- A solenoid strikes this part to turn a small shaft, which trips a circuit breaker.
- Shaft: 12 mm, with a flat 4.5 mm from its axis and 15.2 long. A 3.4 mm hole crosses shaft and flat squarely, 9.2 mm from the flat's inner end.
- A second paddle lies on top of this one and has an M3 thread in line with that hole.
- Striker: domed to 5 mm radius, 6.7 mm from the flat's inner end. It first touches about 25 mm out from the shaft's axis and slides in to about 21 while the shaft turns 18°.
- Force: 40 N at mid stroke, arriving as a blow.
- 20,000 trips, indoors.

A flat strip does this job: the shaft's flat sets its angle, and the screw that holds the second paddle clamps it too.

It is 14 mm wide, to fit the 15.2 mm flat, and 2 mm thick. It reaches 29 mm from the shaft's axis, about 4 mm past the first touch, so the dome never meets its end. Behind the axis it runs on 6 mm, for seating round the 3.4 mm hole.

The strip stands free from the edge of the flat, 4 mm off the axis. A steady 40 N at 25 mm then bends it with 0.84 N m, or 90 MPa. The blow is harder than that and always lands on the same short track. The material is therefore 42CrMo4, bought quenched and tempered, with 750 MPa at yield. It is laser-cut, then zinc plated.

The part in OpenSCAD (millimetres):

```openscad
// Trip paddle. The shaft's axis is the z axis, and the inner end of its flat is at z = 64.8.

$fn = 96;

eps = 0.01;

CLEAR_3 = 3.4;
FLATS = 4.5;
PADDLE_SHEET = 2;
TRIP_PADDLE_X = [65, 79];
TRIP_BOLT_X = 74;

module panel(x0, x1, y0, y1) {
    translate([x0, y0])
        square([x1 - x0, y1 - y0]);
}

module paddle() {
    difference() {
        translate([0, 0, TRIP_PADDLE_X[0]])
            linear_extrude(TRIP_PADDLE_X[1] - TRIP_PADDLE_X[0])
                panel(FLATS, FLATS + PADDLE_SHEET, -6, 29);

        translate([FLATS - eps, 0, TRIP_BOLT_X])
            rotate([0, 90, 0])
                cylinder(d = CLEAR_3, h = PADDLE_SHEET + 2 * eps);
    }
}

paddle();
```
